The hydraulic power pack of our plate flipper is held only by its centre block. Please design the support between block and base tray.

Datum: the tray's top face, under the block's middle; x along the motor's axis. The block's underside measures 70 mm along x and 120 mm across, is 63.5 mm above the tray, and has M10 threads, 20 mm deep, at y = ±35. The motor hangs on one side and the oil tank on the other, about 15 kg each and nearly in balance when the tank is full; the whole pack then weighs some 36 kg, and some 28 kg without its oil. The motor's case reaches 27 mm lower than the block. The tank starts at the block's face, 35 mm from the middle, is 360 mm long and reaches 20 mm lower than the block. The tray has M8 threads at x = ±18, y = ±103.

The pack is put together on the bench, then lowered in; after that only the tray's screws can be reached, from above. 40 a year.

With oil in the tank, motor and tank nearly balance about the block, so the support mainly carries 36 kg straight down and needs little length along the axis. A hat-shaped strip, 66 mm wide, does it in one piece: 4.76 mm S235, laser-cut and folded four times with 5 mm inside radii. A welded box would have more pieces and no more use.

The top is at 63.5 mm, which leaves about 36 mm under the motor. It is 140 mm across and has two 11 mm holes. The M10 screws go up through them on the bench, while the hat's open underside can still be reached.

The feet spread to 240 mm overall. That puts the four 9 mm holes at y = ±103 outside the block, where a key comes straight down onto the M8 screws.

Without oil the pack doesn't stand by itself. The 8 kg that are missing 215 mm from the block's middle shift the centre of mass 8 x 215 / 28 = 61 mm toward the motor, and the feet reach only 33 mm that way. So prop the motor on the bench, and keep the pack in its sling until all four M8 screws are tight. They hold it easily: the 28 kg act 61 - 33 = 28 mm outside the feet's edge, and these 7.7 N·m on a lever of 51 mm pull with 0.15 kN on the two screws on the tank's side together.

The part in FreeCAD (millimetres):

```python
"""Pump stand."""

import FreeCAD as App
import Part
from FreeCAD import Vector

T5 = 4.76
T10 = 9.53
CLEAR = {5: 5.5, 6: 6.6, 8: 9, 10: 11, 12: 13.5, 16: 17.5}  # clearance holes
TRAY_Z = 172
TRAY_TOP = TRAY_Z + T10
PACK_AT = (-155, 310, 305)  # the middle of the pump block, on the motor's axis
BLOCK_SIZE = (70, 120, 120)
PACK_SCREWS = (-35, 35)
STAND_W, STAND_HALF, STAND_TOE, STAND_BEND = 66, 70, 120, 5
STAND_H = PACK_AT[2] - BLOCK_SIZE[2] / 2 - TRAY_TOP
STAND_SCREWS = [(x, y) for x in (-18, 18) for y in (-103, 103)]


def edges_at(shape, points):
    """The edges along X that pass through the given (y, z) points."""
    middles = [Vector(0, y, z) for y, z in points]
    return [e for e in shape.Edges if any(e.CenterOfMass.distanceToPoint(m) < 0.01 for m in middles)]


def holes(points, diameter, height):
    return [Part.makeCylinder(diameter / 2, height, Vector(x, y, 0)) for x, y in points]


STAND_LINE = [(-STAND_TOE, T5), (-STAND_HALF, T5), (-STAND_HALF, STAND_H), (STAND_HALF, STAND_H), (STAND_HALF, T5), (STAND_TOE, T5)]
INSIDE = STAND_HALF - T5
UNDERSIDE = [(STAND_TOE, 0), (INSIDE, 0), (INSIDE, STAND_H - T5), (-INSIDE, STAND_H - T5), (-INSIDE, 0), (-STAND_TOE, 0)]

section = [Vector(-STAND_W / 2, y, z) for y, z in STAND_LINE + UNDERSIDE]
stand = Part.Face(Part.makePolygon(section + section[:1])).extrude(Vector(STAND_W, 0, 0))

# inner and outer side of each bend
inner = [STAND_LINE[1], STAND_LINE[4], UNDERSIDE[2], UNDERSIDE[3]]
outer = [STAND_LINE[2], STAND_LINE[3], UNDERSIDE[1], UNDERSIDE[4]]
stand = stand.makeFillet(STAND_BEND, edges_at(stand, inner))
stand = stand.makeFillet(STAND_BEND + T5, edges_at(stand, outer))

stand = stand.cut(holes(STAND_SCREWS, CLEAR[8], T5))
stand = stand.cut(holes([(0, y) for y in PACK_SCREWS], CLEAR[10], STAND_H))

result = stand
Part.show(result)
```
